Lower arm of a palletizing robot, 100 a year. Datum: shoulder axis and the arm's middle plane; near side positive.

At the shoulder, a reducer's turning case bolts on from the near side: face at 60, pilot 284 reaching in to 39, sixteen M12 on a 304 circle, the first 11.25° from the arm's line. A crank with a 340 hub turns on the same axis and fills the far side from -3 outward. The controller keeps the crank's throw 32° to 148° behind the arm, so the two never cross. The elbow is 1300 away. There a forearm hub 120 wide sits centrally on a pin that needs 62 bores, with outer faces at ±102.

The arm swings between 48° and 175°. A fixed buffered bar at radius 236 and 204° must stop it at both ends; contact faces should then be 36.5 from the bar's axis. An 8 mm gauge pin on the 304 circle, opposite the elbow, marks zero.

The drive peaks at 12.2 kN m, and the elbow pushes along the arm with up to 72 kN. Stiffness counts more than weight.

The arm is a cored box in ductile iron. A sand mould gives hub, box and fork in one piece, with no weld distortion across 1300 mm.

The middle is 164 wide and 148 deep, with walls of 15 to 16. Where it starts, 388 from the shoulder, the drive's peak bends it with 12.2 x 912 / 1300 = 8.6 kN m. That is about 25 MPa, and the push along the arm adds 8. Such low stress is the price of stiffness.

The hub lies wholly on the near side, from 3 to 60, so the crank can share the axis. The fork's gap is 126, 3 clear of the forearm on each side, and its prongs are 39 thick. The core leaves through the arm's lower end, beside the hub, and between the prongs, so the box needs no extra windows.

Going forward, the arm's own flank, 78 from its centre line, meets the stop bar. Going back, a lug on the hub does.

CAD program (build123d, mm):

```python
"""Lower arm."""

import math
from build123d import *

PITCH = {3: 0.5, 4: 0.7, 5: 0.8, 6: 1, 8: 1.25, 10: 1.5, 12: 1.75, 16: 2, 20: 2.5}
LEAD = 1  # lead-in chamfer of seats and spigots
PILOT_ROOM = 0.1  # in the bores that take the large reducers' cases
ZERO_D, ZERO_DEEP = 8, 15  # H7 holes across each joint: a gauge pin drops through both at the axis's zero
DRAFT = 1.5
STOCK = 4  # on cast faces that are machined
TOOLING = 6.8  # holes by which castings and plates are screwed down for milling, plugged where they show
MIDDLE = [(0, 0)]
BASE = (Align.CENTER, Align.CENTER, Align.MIN)


def polar(r, angle, about=(0, 0)):
    return about[0] + r * math.cos(math.radians(angle)), about[1] + r * math.sin(math.radians(angle))


def circle(d, count, first=0, about=(0, 0)):
    return [polar(d / 2, first + 360 * k / count, about) for k in range(count)]


ARM = 1300
SHOULDER_RANGE = (48, 175)
GEAR_PILOT = 284
GEAR_FLANGE = (60, 92)
CASE_HOLES = circle(304, 16, 11.25)
HUB_D, HUB_BACK, HUB_FLOOR, HUB_OPENING = 340, 3, 36, 180
HUB_TOOLING, HUB_PARTING = circle(224, 4, 45), 20
ARM_ZERO, CRANK_ZERO, CHEEK_ZERO = [[polar(152, a)] for a in (180, 90, 270)]  # in line with the lower arm upright and the crank level
STOP_R, STOP_ANGLE = 236, 204  # one buffered bar stops the lower arm and the crank at both ends of their ranges
BUFFER_D = 70
STOP_ROOM = 1.5  # left to the buffer at the end of a range
STOP_FACE, STOP_TIP, STOP_ROOT = BUFFER_D / 2 + STOP_ROOM, 10, 15  # the lug's face from the bar's axis, and the radii at its tip and root
PIN_HEAD = 62
ARM_GAP = 63
ARM_HALF = 102
ARM_ROWS = [(182, 105, 78, 16), (345, 105, 78, 16), (388, 82, 74, 12), (878, 82, 74, 12), (892, 105, 78, 16), (1390, 105, 78, 16)]
ARM_CORE = [(196, -85, -15, 42), (250, -88, 88, 62), (330, -88, 88, 62), (385, -66, 66, 59), (885, -66, 66, 59), (930, -80, 80, 60), (960, -80, 80, 58), (995, -40, 40, 36)]
ARM_CROTCH = (1045, 1060, 995)  # at the front, the middle and the back
ARM_NECK = [(0, 0, HUB_D / 2), (196, -66, 8), (196, 66, 8)]  # the hub runs into the arm on its tangents
ARM_END_DRAFT, ARM_THROAT = 3, 16  # the draft of the arm's lower end, and the fillet between that end and the hub's back
LUG_REACH, LUG_FACE = 235, polar(STOP_R, STOP_ANGLE - SHOULDER_RANGE[0])[1] - STOP_FACE  # a lug on the hub meets the stop bar when the arm leans back
ARM_LUG = [(0, 0, HUB_D / 2), (-170, LUG_FACE + STOP_ROOT, -STOP_ROOT), (-LUG_REACH, LUG_FACE - STOP_TIP, STOP_TIP), (-LUG_REACH - 2, 0, STOP_TIP)]
ARM_SPOT, ARM_TOOLING, ARM_TOOLING_D = 134, [(1020, 22), (1020, 56)], 8.5


def disc(d, z0, z1, at=MIDDLE, mode=Mode.ADD):
    with Locations(*[(x, y, min(z0, z1)) for x, y in at]):
        Cylinder(d / 2, abs(z1 - z0), align=BASE, mode=mode)


def hole(d, z0, z1, at=MIDDLE):
    disc(d, z0, z1, at, Mode.SUBTRACT)


def turned(*profile):
    """The solid that a profile of (radius, z) makes about z."""
    with BuildPart() as body:
        with BuildSketch(Plane.XZ):
            Polygon(*profile, align=None)
        revolve(axis=Axis.Z)
    return body.part


def sink(profile, at=MIDDLE):
    tool = turned(*profile)
    with Locations(*at):
        add(tool, mode=Mode.SUBTRACT)


def seat(d, face, floor, at=MIDDLE, lead=LEAD):
    """A bore from a face to a floor, with its lead-in."""
    way = math.copysign(lead, floor - face)
    sink([(0, face - way), (d / 2 + 2 * lead, face - way), (d / 2, face + way), (d / 2, floor), (0, floor)], at)


def tapped(d, face, to, at=MIDDLE):
    """A blind thread; its core hole goes two pitches further."""
    core, past = (d - PITCH[d]) / 2, to + math.copysign(2 * PITCH[d], to - face)
    sink([(0, face), (d / 2, face), (d / 2, to), (core, to), (core, past), (0, past)], at)


def belt(circles):
    """The face whose edge runs anticlockwise round circles (x, y, radius); a negative radius makes a hollow."""
    runs = []
    for (x0, y0, r0), (x1, y1, r1) in zip(circles, circles[1:] + circles[:1]):
        out = math.degrees(math.atan2(y1 - y0, x1 - x0) - math.acos((r0 - r1) / math.hypot(x1 - x0, y1 - y0)))
        runs.append((polar(r0, out, (x0, y0)), polar(r1, out, (x1, y1)), out))
    edges = []
    for (x, y, r), (_, start, before), (end, following, after) in zip(circles, runs[-1:] + runs, runs):
        turn = (after - before) % 360 if r > 0 else -((before - after) % 360)
        edges += [Edge.make_three_point_arc(start, polar(r, before + turn / 2, (x, y)), end), Edge.make_line(end, following)]
    return Face(Wire(edges))


def rounded(points, radius):
    """A polygon whose corners all have one radius."""
    with BuildSketch() as outline:
        Polygon(*points, align=None)
        fillet(outline.vertices(), radius)
    face = outline.face()
    return face if face.normal_at().Z > 0 else -face


def slab(outline, z0, z1):
    return Solid.extrude(outline.moved(Pos(0, 0, z0)), (0, 0, z1 - z0))


def drafted(outline, low, high, parting, edge=0, draft=DRAFT):
    """A cast body with this outline at the parting; it narrows toward both faces, whose edges may be rounded."""
    halves = []
    for to in (low, high):
        if to != parting:
            half = Solid.extrude_taper(outline, (0, 0, abs(to - parting)), draft)
            if edge:
                half = half.fillet(edge, half.faces().sort_by(Axis.Z)[-1].edges())
            halves.append((half if to > parting else half.mirror(Plane.XY)).moved(Pos(0, 0, parting)))
    return halves[0].fuse(*halves[1:]) if halves[1:] else halves[0]


def round_face(d, at=(0, 0)):
    return Face(Wire.make_circle(d / 2)).moved(Pos(*at))


def lean(height, draft=DRAFT):
    return height * math.tan(math.radians(draft))


def hub_seat(zero):
    """The face, pilot and threads that take an arm reducer's case."""
    hole(HUB_D + 8, GEAR_FLANGE[0], GEAR_FLANGE[0] + 4 * STOCK)
    seat(GEAR_PILOT + PILOT_ROOM, GEAR_FLANGE[0], HUB_FLOOR)
    tapped(12, GEAR_FLANGE[0], GEAR_FLANGE[0] - 28, CASE_HOLES)
    hole(TOOLING, 0, GEAR_FLANGE[0], HUB_TOOLING)
    hole(ZERO_D, GEAR_FLANGE[0], GEAR_FLANGE[0] - ZERO_DEEP, zero)


def hub_room(prints=0):
    """The cast hollow of a hub; its narrowest place is half way up the floor."""
    floor, top, low, r = HUB_FLOOR - 6, GEAR_FLANGE[0] + 3 * STOCK + prints, -1 - prints, GEAR_PILOT / 2 - STOCK
    with BuildPart() as room:
        add(drafted(round_face(2 * (r + lean(prints))), floor, top, top, 3))
        add(turned((0, low), (HUB_OPENING / 2 + lean(HUB_PARTING - low), low), (HUB_OPENING / 2, HUB_PARTING), (HUB_OPENING / 2 + 1, floor + 1), (0, floor + 1)))
    return room.part


def arm_section(x, z0, z1, depth, radius):
    """Across the lower arm, which is parted at y = 0."""
    slope = lean(depth)
    with BuildSketch(Plane.YZ.offset(x)) as section:
        Polygon((0, z0), (depth, z0 + slope), (depth, z1 - slope), (0, z1), (-depth, z1 - slope), (-depth, z0 + slope), align=None)
        fillet([v for v in section.vertices() if abs(v.X) > 1], radius)
    return section.sketch


def arm_core(prints=0):
    rows = [(ARM_CORE[0][0] - 20 - prints, *ARM_CORE[0][1:]), *ARM_CORE, (ARM_CROTCH[1] + 5 + prints, *ARM_CORE[-1][1:])]
    with BuildPart() as core:
        loft([arm_section(*row, 12) for row in rows], ruled=True)
    return core.part


def arm_casting():
    depth, end = ARM_ROWS[-1][2], ARM_ROWS[-1][0]
    front, middle, back = ARM_CROTCH
    with BuildPart() as gap:
        loft([Plane.XZ.offset(-y) * rounded([(x, -half), (end + 50, -half), (end + 50, half), (x, half)], 12) for y, x, half in ((depth, front, ARM_GAP + lean(depth)), (0, middle, ARM_GAP), (-depth, back, ARM_GAP + lean(depth)))], ruled=True)
    with BuildPart() as hub:
        add(slab(belt(ARM_NECK + ARM_LUG), HUB_BACK, GEAR_FLANGE[0] + 3 * STOCK))
        extrude(arm_section(-HUB_D, HUB_BACK, GEAR_FLANGE[0] + 2 * STOCK, HUB_D / 2 + 10, 3), amount=2 * HUB_D, dir=(1, 0, 0), mode=Mode.INTERSECT)
    start = ARM_ROWS[0][0]
    with BuildPart() as ends:  # the prongs are round; the lower end has draft
        with BuildSketch():
            Polygon((start, 0), (start + ARM_END_DRAFT, -depth - 5), (ARM, -depth - 5), (ARM, depth + 5), (start + ARM_END_DRAFT, depth + 5), align=None)
            with Locations((ARM, 0)):
                Circle(depth + 0.5)
        extrude(amount=2 * ARM_HALF, both=True)
    with BuildPart() as throat:  # it follows the draft of both faces
        with BuildSketch(Plane.XZ):
            with Locations((start - ARM_THROAT, HUB_BACK - ARM_THROAT)):
                Rectangle(2 * ARM_THROAT, 2 * ARM_THROAT, align=Align.MIN)
                Circle(ARM_THROAT, mode=Mode.SUBTRACT)
        way = Vector(ARM_END_DRAFT * depth / (depth + 5), depth, lean(depth))
        extrude(amount=way.length, dir=way.normalized())
        mirror(about=Plane.XZ)
    with BuildPart() as arm:
        loft([arm_section(x, -half, half, deep, r) for x, half, deep, r in ARM_ROWS], ruled=True)
        add(ends.part, mode=Mode.INTERSECT)
        add(gap.part, mode=Mode.SUBTRACT)
        add([hub.part, throat.part])
    return arm.part


with BuildPart() as arm:
    add(arm_casting())
    add([arm_core(), hub_room()], mode=Mode.SUBTRACT)
    hub_seat(ARM_ZERO)
    hole(ARM_TOOLING_D, -ARM_HALF - 5, ARM_HALF + 5, ARM_TOOLING)
    for side in (1, -1):
        hole(ARM_SPOT, side * ARM_HALF, side * (ARM_HALF + 10), [(ARM, 0)])
        seat(PIN_HEAD, side * ARM_HALF, 0, [(ARM, 0)])

result = arm.part
```
